The pin wanted here carries one end of a rocking wheel box, ±5°, in dusty halls. Measured from the inner face of its 16 mm wall, the wall offers a 60 × 5 mm recess, a 40 mm bore and four M4 threads on a 49 mm circle. A bronze bush, 39.94 mm inside once pressed in, covers 17.8 to 48.8 mm and has a grease groove at its middle. Between the wall and the bush's lug, a 1.5 mm bronze thrust washer rides on the pin with 0.3 mm of end play. A 40 × 1.75 mm circlip must keep the bush's lug on with 0.5 mm of play, and the pin must end before 55.8 mm. Running load is 4.9 kN on the pin's top; with the vehicle's whole load on one wheel it becomes 7.9 kN from below. The pivot must be greased from outside. Annual need: 800.

Load and wear come first. At 7.9 kN the bush sees 7,900 / (40 × 27) = 7.3 MPa, low for greased bronze. Bending at the wall's outer face, 17.3 mm from the bush's middle, is 137 N m, or 22 MPa in a 40 mm section. So wear matters more than strength: 42CrMo4, turned, hardened and ground.

A 59.8 mm flange, 5 mm thick, lies in the wall's recess with four countersunk M4 screws flush. The 39.98 mm seat takes the radial load, while flange and screws keep the pin square to the wall. Beyond the wall the pin is 39.88 mm, which leaves 0.06 mm in the bush. The circlip groove starts at 49.3 mm, and the pin ends at 55 mm.

Grease enters an M6 thread in the end, follows a 5 mm drilling and leaves by a 3 mm cross hole at 33.3 mm, in line with the bush's groove. The hole opens below, on the side that is unloaded in normal running.

CAD program (FreeCAD, mm):

```python
"""Trunnion."""

import math
import FreeCAD as App
import Part
from FreeCAD import Vector

LEAD = 0.5  # lead-in chamfer of seats, spigots and shaft ends
BREAK = 0.3  # chamfer of the flange's edge
SLIP = 0.02  # play of a ground or bought pilot, taken off the shaft
DRILL_POINT = 140
M4_CLEAR = 4.5
M6_D = 6
M6_PITCH = 1


def polar(r, angle):
    return (r * math.cos(math.radians(angle)), r * math.sin(math.radians(angle)))


def bolt_circle(d, count, start=0):
    return [polar(d / 2, start + k * 360 / count) for k in range(count)]


BOX_L = 236
WALL_T = 16
WALL_X = BOX_L / 2 - WALL_T
PIVOT_D = 40
TRUNNION_SEAT_D = PIVOT_D - SLIP
TRUNNION_D = PIVOT_D - 0.12  # the bush closes by 0.06 as it is pressed in
FLANGE_D = 60
FLANGE_T = 5
FLANGE_SCREWS = bolt_circle(49, 4, 45)
FLUSH_HEAD_D = 9  # ISO 10642 M4
THRUST_T = 1.5
END_PLAY = 0.3  # at each lug
CLIP_PLAY = 0.5  # more than the end play, so that the washers take the traction
LUG_T = 38
LUG_X = BOX_L / 2 + THRUST_T + END_PLAY
LUG_RECESS = 7
BUSH_L = LUG_T - LUG_RECESS
PIVOT_GREASE_Z = LUG_X + BUSH_L / 2 - WALL_X  # a flush nipple in the trunnion's centre hole feeds the bush's groove; spent grease flushes both ends
PIVOT_NIPPLE_DEPTH = 8
PIVOT_GREASE_DEPTH = 24
PIVOT_CLIP_GROOVE_D = 37.5  # DIN 471, 40 mm
PIVOT_CLIP_GROOVE_W = 1.85
PIVOT_CLIP_Z = LUG_X + BUSH_L + CLIP_PLAY - WALL_X
TRUNNION_L = 55
GREASE_D = 3
FLANGE_R = (FLANGE_D - 0.2) / 2
TRUNNION_OUT = [(FLANGE_R, 0), (FLANGE_R, FLANGE_T - BREAK), (FLANGE_R - BREAK, FLANGE_T),
                (TRUNNION_SEAT_D / 2, FLANGE_T), (TRUNNION_SEAT_D / 2, WALL_T),
                (TRUNNION_D / 2, WALL_T), (TRUNNION_D / 2, TRUNNION_L - LEAD), (TRUNNION_D / 2 - LEAD, TRUNNION_L)]


def turned(points):
    """A turned piece from the points (radius, z) of half its section."""
    corners = [Vector(r, 0, z) for r, z in points]
    half = Part.Face(Part.makePolygon(corners + corners[:1]))
    return half.revolve(Vector(0, 0, 0), Vector(0, 0, 1), 360)


def blind(d, depth, drill_d, drill_depth):
    """A blind hole below z = 0 that ends in its pilot drill's point."""
    point = drill_d / 2 / math.tan(math.radians(DRILL_POINT / 2))
    return turned([(0, 0), (d / 2, 0), (d / 2, -depth), (drill_d / 2, -depth),
                   (drill_d / 2, -drill_depth), (0, -drill_depth - point)])


trunnion = turned([(0, 0), *TRUNNION_OUT, (0, TRUNNION_L)])

groove_top = PIVOT_CLIP_Z + PIVOT_CLIP_GROOVE_W
groove = turned([(PIVOT_CLIP_GROOVE_D / 2, PIVOT_CLIP_Z), ((PIVOT_D + 1) / 2, PIVOT_CLIP_Z),
                 ((PIVOT_D + 1) / 2, groove_top), (PIVOT_CLIP_GROOVE_D / 2, groove_top)])
trunnion = trunnion.cut(groove)

nipple_hole = blind(M6_D, PIVOT_NIPPLE_DEPTH, M6_D - M6_PITCH, PIVOT_GREASE_DEPTH)
trunnion = trunnion.cut(nipple_hole.translated(Vector(0, 0, TRUNNION_L)))

# opens on the underside, which bears no load in normal running
trunnion = trunnion.cut(Part.makeCylinder(GREASE_D / 2, PIVOT_D, Vector(0, 0, PIVOT_GREASE_Z), Vector(0, -1, 0)))

for x, y in FLANGE_SCREWS:
    trunnion = trunnion.cut(Part.makeCylinder(M4_CLEAR / 2, FLANGE_T, Vector(x, y, 0)))
    trunnion = trunnion.cut(Part.makeCone(FLUSH_HEAD_D / 2, 0, FLUSH_HEAD_D / 2, Vector(x, y, 0)))

result = trunnion
Part.show(result)
```
